- Needed: 200 a year, one on each lifting arm.
- Job: carries the foot of the air cylinder that lifts the arm, out from a round steel housing 172 mm in diameter.
- Datum: the housing's vertical axis. The cylinder's foot pin is horizontal, 175 mm out.
- The pin sits in an upright lug 15.9 mm thick, which is welded to this part and to the housing. The lug rises 63 mm above this part and reaches 206 mm out.
- The cylinder's clevis straddles the lug, 64 mm wide, with ears of 24 mm radius about the pin. The pin lies 32 mm above this part's top.
- Load: up to 14.1 kN, mostly downward, at every lift.
- Indoors, painted with the housing.

The thrust acts 175 − 86 = 89 mm from the housing's wall: 14.1 kN × 0.089 m = 1.25 kN m. A flat plate alone, 120 mm wide and 19 mm thick, would bend with 173 MPa. With the lug welded on as a rib, the section works as a T and the stress falls to about 48 MPa, so plain S235 is enough.

The piece is plasma-cut from 19 mm plate in one flat outline. Its root is a hollow of 86 mm radius that wraps the housing and gives a long curved weld. It is 120 mm wide there, where the moment is largest, and tapers to 56 mm at the tip.

The tip lies 228 mm out, 22 mm beyond the lug, so that the lug's weld can run round its end. Its two corners are rounded to 10 mm. The flat top leaves 8 mm under the clevis's ears.

The part in FreeCAD (millimetres):

```python
"""Cylinder shelf."""

import math

import FreeCAD as App
import Part
from FreeCAD import Vector

T19 = 19.05
BASE_R = 10
HOUSING_D = 172
SHELF_TIP = 228
SHELF_ROOT_W = 120
SHELF_TIP_W = 56

# The root follows the housing, from one side of the shelf to the other
root_x = math.sqrt((HOUSING_D / 2) ** 2 - (SHELF_ROOT_W / 2) ** 2)
root_start = Vector(root_x, -SHELF_ROOT_W / 2, 0)
root_end = Vector(root_x, SHELF_ROOT_W / 2, 0)

sides = Part.makePolygon([
    root_start,
    Vector(HOUSING_D / 2, -SHELF_ROOT_W / 2, 0),
    Vector(SHELF_TIP, -SHELF_TIP_W / 2, 0),
    Vector(SHELF_TIP, SHELF_TIP_W / 2, 0),
    Vector(HOUSING_D / 2, SHELF_ROOT_W / 2, 0),
    root_end,
])
root = Part.Arc(root_end, Vector(HOUSING_D / 2, 0, 0), root_start).toShape()
outline = Part.Face(Part.Wire(sides.Edges + [root]))
shelf = outline.extrude(Vector(0, 0, T19))

# Upright edges at the tip
tip_edges = [e for e in shelf.Edges
             if abs(e.CenterOfMass.x - SHELF_TIP) < 0.01 and abs(e.CenterOfMass.z - T19 / 2) < 0.01]
shelf = shelf.makeFillet(BASE_R, tip_edges)

result = shelf
Part.show(result)
```
